A satellite receiver with a built-in compass stands on a short mast above a drone. It needs a small platform between the two. Datum: the platform's upper face on the mast's axis.

- Receiver: a flat-bottomed puck, 40 mm across, 15 g, stuck down with a 24 x 24 x 0.5 mm tape, so nothing may stand proud of the upper face.
- Mast: 5 mm diameter, its top 4.5 mm below the upper face, with an M3 thread 7 mm deep in its end.
- The platform must sit square and central on the mast.
- It must not disturb the compass.
- Flight vibration, outdoor use.
- One for each drone, 200 a year.

The platform is round and the compass rules out a steel plate, so it is turned from 6061. It weighs about 9 g.

The flat top is 45 mm across, which leaves a 2.5 mm rim round the puck. The rim is 1.5 mm thick. The underside thickens toward the middle and ends in a boss 5.5 mm below the top, so there is metal where the mast holds it and little at the edge.

A seat in the boss, 5.1 mm wide and 1 mm deep, drops over the 5 mm mast and centres the dish. One M3 x 10 countersunk screw holds it: 4.5 mm lies in the dish and 5.5 in the mast. Its head sinks into the upper face, so the tape lies flat. The screw is titanium, because it sits right under the compass: calibration takes out the steady field of a steel one, but the steel's magnetism can change afterwards. It goes in with medium-strength thread lock: if vibration loosened it, the round seat would let the compass turn on the mast and give a false heading, and the tape hides the head. Titanium and aluminium both set thread lock slowly, so the threads first get its activator, and the lock cures fully before the drone flies. The boss keeps about 2.4 mm of wall round the seat.

The model, in build123d:

```python
"""GPS dish. Lies on its flat top."""

from build123d import *

CLEAR = {1.6: 1.8, 2: 2.2, 2.5: 2.7, 3: 3.2}
SINK_D = 6.8  # countersink for ISO 10642 M3
MAST_D = 5
DISH_D, DISH_H, DISH_BOSS, DISH_SEAT = 45, 5.5, 14, 1
DOWN = (Align.CENTER, Align.CENTER, Align.MAX)
FLIP = Rot(180, 0, 0)


def outline(corners, plane=Plane.XY):
    """A face through corners (u, v), or (u, v, radius) where a corner is rounded."""
    with BuildSketch() as sketch:
        with BuildLine():
            Polyline([c[:2] for c in corners], close=True)
        make_face()
        for c in corners:
            if len(c) > 2 and c[2]:
                fillet(sketch.vertices().sort_by_distance((*c[:2], 0))[0], c[2])
    return plane * sketch.sketch.face()


def bore(d, depth):
    """A blind hole down from the current locations."""
    Cylinder(d / 2, depth, align=DOWN, mode=Mode.SUBTRACT)


def countersunk(depth):
    """A clearance hole for an M3 countersunk screw, down from the current locations."""
    bore(CLEAR[3], depth)
    Cone(CLEAR[3] / 2, SINK_D / 2, (SINK_D - CLEAR[3]) / 2, align=DOWN, mode=Mode.SUBTRACT)


DISH_SHAPE = [(DISH_D / 2, 0), (DISH_D / 2, 1.5), (DISH_BOSS / 2 + 1, 2.5), (DISH_BOSS / 2 - 2, DISH_H)]

with BuildPart() as dish:
    revolve(outline([(0, 0), *DISH_SHAPE, (0, DISH_H)], Plane.XZ))
    with Locations((0, 0, DISH_H)):
        bore(MAST_D + 0.1, DISH_SEAT)
    with Locations(FLIP):
        countersunk(DISH_H)  # the screw is titanium, for the compass, and goes in with thread lock

result = dish.part
```
